This housing keeps foam out of the space behind a water and ice dispenser in a refrigerator door.

Datum: the lower left corner of the door skin's cut-out (317 wide, 394 high), on the skin's rear face. Positions are right, up, back.

- Behind the keys, as far as 80 right, 30 mm of depth is enough.
- The dispenser's alcove spans 99 to 301 right and reaches 105 back. Screws come through its rear wall at (140, 24), (260, 24) and (214, 269); a paddle stop pushes back at (214, 212). The paddle's switch sits in the same wall at (214, 252) and reaches 124 back.
- A twin valve hangs on the rear wall by screws at (100, 334) and (150, 334), and stands 45 mm forward. The screws bite in plastic bosses, which are pressed into 7 mm holes from behind and held by the foam.
- Through the top come a 56 mm ice tube at (200, 394, 78), leaning 42 degrees back, a 25 mm conduit near (99, 394, 26), leaning 19 degrees left, and a 14 mm hole for wires and water at (133, 394, 16).

The door's inner liner is 156 back; keep 20 mm of foam before it. Damp; beyond the foam it is 3 °C behind and −18 °C above. 100,000 a year.

Foam thickness is worth more than empty space here, so the case has two depths: 34 mm behind the keys and 129 mm behind the alcove and valve. The deep part's outside ends 132 mm back and leaves 24 mm for foam.

It is injection-moulded in ABS with 2.5 mm walls. Both steps open toward the front and have 1 degree of draft, so the core pulls straight out.

A flange reaches about 10 mm past the cut-out all round and is glued to the back of the skin. It closes the joint before the foam rises.

Four posts stand 24.5 mm forward from the rear wall and meet the back of the alcove. Three take its screws. The fourth stands behind the paddle's stop, so a hard push goes into the case and the foam, not into a thin alcove wall.

The holes for tube, conduit and wires run across the mould's pull, two of them on a slant. They are drilled afterwards, which avoids slides in the tool.

The water tube and leads fill only 60 of the wire hole's 154 mm², so foam would come in through the other 94. Once they are laid, and before the door's liner goes on, this gap is packed with sealing putty. It is pressed in from outside, between the leads too, and spread over the hole's rim, so that the rising foam pushes it against the case.

CAD program (OpenSCAD, mm):

```openscad
/* Dispenser case. x runs right, y back and z up; the brief's datum lies at (-395, -84.4, 938). */

$fn = 96;

SHEET = 0.6;
FACE = -85;
BACK = -13;
DOOR_Z = [718, 1745];
PIVOT_X = 428;
PIVOT_Y = (FACE + BACK) / 2;
CAP_H = 30;
WALL = 2.5;
RECESS_X = -195;
RECESS_Y = 18;
SPRING_X = 14;
SPRING_Z = 1150;
CUTOUT = [-395, -78, 938, 1332];
CASE_SPLIT = -312;
CASE_Y = [-50, 45];
CHUTE_D = 56;
CHUTE_END = [-40, 1295];
CHUTE_LEAN = 42;
CONDUIT_D = 25;
CONDUIT_FOOT = [-296, -58];
CASE_PORT = [-262, -68];
ICE_ROOM = [-350, -97, 1372, 1635];
PILOT = 3.2;
BOSS_HOLE = 7;
EPS = 0.01;

function grow(rect, by) = [rect[0] - by, rect[1] + by, rect[2] - by, rect[3] + by];

// A rectangle, extruded back from the mouth with draft; r rounds its corners.
// lead carries the same draft forward of the mouth.
module prism(rect, depth, r, lead = 0, draft = 1) {
    hull()
        for (x = [rect[0] + r, rect[1] - r], z = [rect[2] + r, rect[3] - r])
            translate([x, FACE + SHEET - lead, z])
                rotate([-90, 0, 0])
                    cylinder(h = depth + lead, r1 = r + lead * tan(draft), r2 = r - depth * tan(draft));
}

// A round boss or core pin, d across at y; heights rise toward the user.
// Its foot runs on by EPS.
module peg(x, y, z, d, height, draft = 1) {
    tip = d / 2 - abs(height) * tan(draft);
    translate([x, y, z])
        rotate([height > 0 ? 90 : -90, 0, 0])
            translate([0, 0, -EPS])
                cylinder(h = abs(height) + EPS, r1 = d / 2 + EPS * tan(draft), r2 = tip);
}

VALVE_Z = 1300;
BEZEL_SCREWS = [for (p = [[-60, 962], [60, 962], [SPRING_X, 1207]]) [RECESS_X + p[0], p[1]]];
SPRING_SEAT = [RECESS_X + SPRING_X, SPRING_Z];
BOSSES = concat(BEZEL_SCREWS, [SPRING_SEAT]);  // the last one backs the paddle's stop
CHUTE_L = (ICE_ROOM[2] + 5 - CHUTE_END[1]) / cos(CHUTE_LEAN);
CONDUIT_ENDS = [
    [CONDUIT_FOOT[0], CONDUIT_FOOT[1], CUTOUT[3] - 6],
    [-PIVOT_X, PIVOT_Y, DOOR_Z[1] - CAP_H]
];
CONDUIT_RUN = CONDUIT_ENDS[1] - CONDUIT_ENDS[0];

// Shallow behind the keys and deep behind the recess.
module case_body(inset) {
    rect = grow(CUTOUT, WALL - inset);
    left = [rect[0], CASE_SPLIT + inset];
    for (i = [0, 1])
        prism([left[i], rect[1], rect[2], rect[3]],
              CASE_Y[i] + WALL - inset - FACE - SHEET,
              8.5 - inset,
              lead = inset > 0 ? EPS : 0);
    if (inset == 0)
        prism(grow(rect, 8), WALL, 8);
}

module valve_holes() {
    for (x = [-25, 25])
        translate([-270 + x, CASE_Y[1] + 5, VALVE_Z - 28])
            rotate([90, 0, 0])
                cylinder(h = 5.2, d = BOSS_HOLE);
}

module chute_hole() {
    translate([RECESS_X, CHUTE_END[0], CHUTE_END[1]])
        rotate([-CHUTE_LEAN, 0, 0])
            translate([0, 0, 12])
                cylinder(h = CHUTE_L + 12 + (CHUTE_D + 0.2) / 3, d = CHUTE_D + 0.2);
}

module conduit_hole() {
    translate(CONDUIT_ENDS[0])
        rotate([0, acos(CONDUIT_RUN[2] / norm(CONDUIT_RUN)), atan2(CONDUIT_RUN[1], CONDUIT_RUN[0])])
            cylinder(h = 16 + (CONDUIT_D + 0.2) / 3, d = CONDUIT_D + 0.2);
}

// sealing putty fills it round the water tube and leads before foaming
module port_hole() {
    translate([CASE_PORT[0], CASE_PORT[1], CUTOUT[3] + WALL - 5])
        cylinder(h = 5 + 14 / 3, d = 14);
}

difference() {
    union() {
        difference() {
            case_body(0);
            case_body(WALL);
        }
        for (p = BOSSES)
            peg(p[0], CASE_Y[1], p[1], 9.5, CASE_Y[1] - RECESS_Y - WALL);
    }
    for (p = BOSSES)
        peg(p[0], RECESS_Y + WALL, p[1], PILOT + 0.2, RECESS_Y + WALL - CASE_Y[1], 0.5);
    valve_holes();
    chute_hole();
    conduit_hole();
    port_hole();
}
```
